A patrol robot's computer, network switch and control board should be built up on the bench and dropped in as one unit.

Requirements (x left, y aft from the axle's centre, mm):
- Stands on four rubber mounts, M4, at (±95,−93) and (±95,203)
- Computer, 1.1 kg: M4 threads in its base at (−91,103), (19,103), (−91,173), (19,173)
- Network switch, 0.2 kg: M4 threads at (81,147) and (81,177)
- Control board on M3 spacers at (±70,−90) and (±70,−10)
- Upright walls stand at x=±119; the tray moves on its mounts and must not touch them
- Shocks of three times the weight
- Cables arrive from front and rear
- Dry, inside the body; 100 a year

Under 2 kg on four mounts is a light load, but they stand 296 mm apart, and a flat thin sheet would sag and drum between them. I take 2 mm 5052 and bend both long sides up by 26 mm, which makes a stiff shallow channel from one laser-cut blank.

It is 224 mm wide, so 7 mm stays free to each wall for movement on the rubber. At 320 mm long it reaches 12 mm beyond the mounts. Both ends stay open for the cables.

All holes are plain: 4.5 mm for M4 and 3.4 mm for M3. The units have threads in their bases and are screwed on from below, on the bench, before the tray goes in. The tray's own four screws go in from above.

The part in CadQuery (millimetres):

```python
"""Electronics tray."""

import cadquery as cq

CLEAR = {2.5: 2.9, 3: 3.4, 4: 4.5, 5: 5.5, 6: 6.6, 8: 9}
TRAY_T = 2
BOX_SIZE = (224, 320)
BOX_Y = 55
BOX_MOUNTS = (190, 296)
COMPUTER_AT, COMPUTER_HOLES = (-36, 138), (110, 70)
NETWORK_AT, NETWORK_HOLES = (72, 152), 50
BOARD_INSET = 5
BOARD_SIZE = {"Power board": (140, 116), "Motion board": (150, 90), "Pan-tilt board": (86, 68), "Head board": (130, 70)}
MOTION_BOARD_AT = (0, -50)


def corners(width, length, about=(0, 0)):
    return [(about[0] + u * width / 2, about[1] + v * length / 2) for u in (-1, 1) for v in (-1, 1)]


def span(size, middle=0):
    return (middle - size / 2, middle + size / 2)


MOUNTS = corners(*BOX_MOUNTS, (0, BOX_Y))
TRAY_UNIT_SCREWS = [*corners(*COMPUTER_HOLES, COMPUTER_AT), *((NETWORK_AT[0] + 9, y) for y in span(NETWORK_HOLES - 20, NETWORK_AT[1] + 10))]


def board_holes(name, about=(0, 0)):
    return corners(*(size - 2 * BOARD_INSET for size in BOARD_SIZE[name]), about)


inside = (
    cq.Workplane("XY", origin=(0, BOX_Y, TRAY_T))
    .box(BOX_SIZE[0] - 2 * TRAY_T, BOX_SIZE[1], 26 - TRAY_T, centered=(True, True, False))
    .edges("|Y and <Z")
    .fillet(TRAY_T)
)

result = (
    cq.Workplane("XY", origin=(0, BOX_Y, 0))
    .box(*BOX_SIZE, 26, centered=(True, True, False))
    .edges("|Y and <Z")
    .fillet(2 * TRAY_T)
    .cut(inside)
    .copyWorkplane(cq.Workplane("XY"))
    .pushPoints(MOUNTS + TRAY_UNIT_SCREWS)
    .circle(CLEAR[4] / 2)
    .cutBlind(TRAY_T)
    .copyWorkplane(cq.Workplane("XY"))
    .pushPoints(board_holes("Motion board", MOTION_BOARD_AT))
    .circle(CLEAR[3] / 2)
    .cutBlind(TRAY_T)
)
```
